Please draw the shelf for the electronics in a drone's nose. It hangs under two parallel bars, each 10 mm wide, at 82 mm to either side of the centreline. The bars have M4 threads in their undersides at 0 and 155 mm; measure forward from the rear pair.

On top stand a flight controller of 0.26 kg on four M4 rubber mounts (67 and 17 mm right, at 27 and 131 mm) and a radio of 0.11 kg with M4 threads (46 mm left, at 29 and 129 mm). Two brackets of the lower shell, with M4 threads, lie beneath it, 55 mm to each side at 163 mm. Cables rise from below near 8 mm left, 153 mm, through a grommet for a 25 mm hole.

A wall stands 24.5 mm behind zero, and the nose seal 176 mm ahead. The bay is damp. Yearly need: 1,500.

The two bars already give the stiffness, so the tray can be a flat plate without a single bend. I cut it by laser from 2 mm 5052 sheet, 178 mm wide and 182 mm long. That covers both bars, and leaves 2.5 mm to the nose seal and 16 mm to the wall behind.

The electronics weigh 0.37 kg. Even as one load in the middle of the 164 mm span they give 150 N mm, about 1 MPa, so strength does not set the thickness.

Holes for the mounts and the radio are 4.5 mm. Those for bars and shell brackets are 5.3 mm, since these join parts whose positions add up over the whole nose. The plate needs no tapping, because every thread is in a neighbour. Corners are rounded to 5 mm for hands and cables. The alloy stands damp air bare, so there is no coating.

The part in CadQuery (millimetres):

```python
"""Avionics tray. Forward is -y and left is +x; the rear pair of bar threads, the brief's zero, lies at y = -221, and the tray's top at z = 2."""

import cadquery as cq

NOSE_Y = -402
HANDLE_Z, HANDLE_SCREW_X = 22, 82
ROOT = (190, 195, 10)  # only the 195 is used here: the rear face of the wall behind the tray is at y = -195
SPAR_HEIGHT = 40
TRAY_SCREWS_Y, CHIN_BRACKETS = (-221, -376), [(-55, -384), (55, -384)]
TRAY_PORT = (8, -374)
TRAY_PORT_D = 25
NOSE_SHEET = 1.5
TRAY_SHEET = 2
AVIONICS_Y, CONTROLLER_X = -300, -42
DAMPERS = [(CONTROLLER_X + x, AVIONICS_Y + y) for x in (-25, 25) for y in (-52, 52)]
RADIO_X, RADIO_SCREW_Y = 46, 50
BOTH = (-1, 1)

BULKHEAD_Y = -ROOT[1] - NOSE_SHEET
TRAY_TOP = HANDLE_Z - SPAR_HEIGHT / 2
TRAY_SCREWS = [(x * HANDLE_SCREW_X, y) for x in BOTH for y in TRAY_SCREWS_Y]
RADIO_SCREWS = [(RADIO_X, AVIONICS_Y + y * RADIO_SCREW_Y) for y in BOTH]

half = HANDLE_SCREW_X + 7
front, rear = NOSE_Y + 7.5, BULKHEAD_Y - 16

sheet = (
    cq.Workplane("XY", origin=(0, (front + rear) / 2, TRAY_TOP))
    .rect(2 * half, rear - front)
    .extrude(-TRAY_SHEET)
    .edges("|Z")
    .fillet(5)
)

result = (
    sheet.faces(">Z")
    .workplane(origin=(0, 0, TRAY_TOP))
    .pushPoints(DAMPERS + RADIO_SCREWS)
    .hole(4.5)
    .pushPoints(TRAY_SCREWS + CHIN_BRACKETS)
    .hole(5.3)
    .pushPoints([TRAY_PORT])
    .hole(TRAY_PORT_D)
)
```
